- Closes a hand opening in the top of a hollow beam, through which cables are laid and checked.
- The opening is 56 x 56 mm, centred on the beam's flat top, which is 90 mm wide.
- Two M4 threads lie on the beam's centre line, 37 mm to each side of the opening's centre.
- Along the beam there is free space for at least 70 mm each way.
- It carries no load but a hand's weight. It has to keep out falling sand and come off with one tool.
- Two a year.

A flat plate is enough, since nothing but a hand presses on it. It is laser-cut from 3 mm 6061 sheet.

Across the beam it measures 84 mm, which overlaps the opening by 14 mm on each side and stays 3 mm inside the beam's edges. Along the beam it is 90 mm, so the screw holes, 74 mm apart, keep 8 mm to the ends.

Only two screws hold it. At 3 mm the plate is stiff enough to lie flat between them without folded edges. The holes are 4.5 mm. Radii of 3 mm blunt the four corners, but the laser leaves the edges sharp along both faces: they must be deburred all round before the plate is fitted, or they can cut hands and cables.

It has no gasket: it sheds falling sand, but would not keep out dust under pressure.

The part in FreeCAD (millimetres):

```python
"""Hatch."""

import FreeCAD as App
import Part
from FreeCAD import Vector

PLATE_T = 3
HATCH_W = 84
HATCH_L = 90
HATCH_HOLES = [(0, -37), (0, 37)]


def hole(shape, d, z0, z1, spots):
    for u, v in spots:
        shape = shape.cut(Part.makeCylinder(d / 2, z1 - z0, Vector(u, v, z0)))
    return shape


def block(x0, x1, y0, y1, z0, z1, r=0):
    box = Part.makeBox(x1 - x0, y1 - y0, z1 - z0, Vector(x0, y0, z0))
    if not r:
        return box
    corners = [
        e for e in box.Edges
        if abs(e.Vertexes[0].Z - e.Vertexes[-1].Z) > (z1 - z0) / 2
    ]
    return box.makeFillet(r, corners)


hatch = block(-HATCH_W / 2, HATCH_W / 2, -HATCH_L / 2, HATCH_L / 2, 0, PLATE_T, r=3)
hatch = hole(hatch, 4.5, 0, PLATE_T, HATCH_HOLES)

result = hatch
Part.show(result)
```
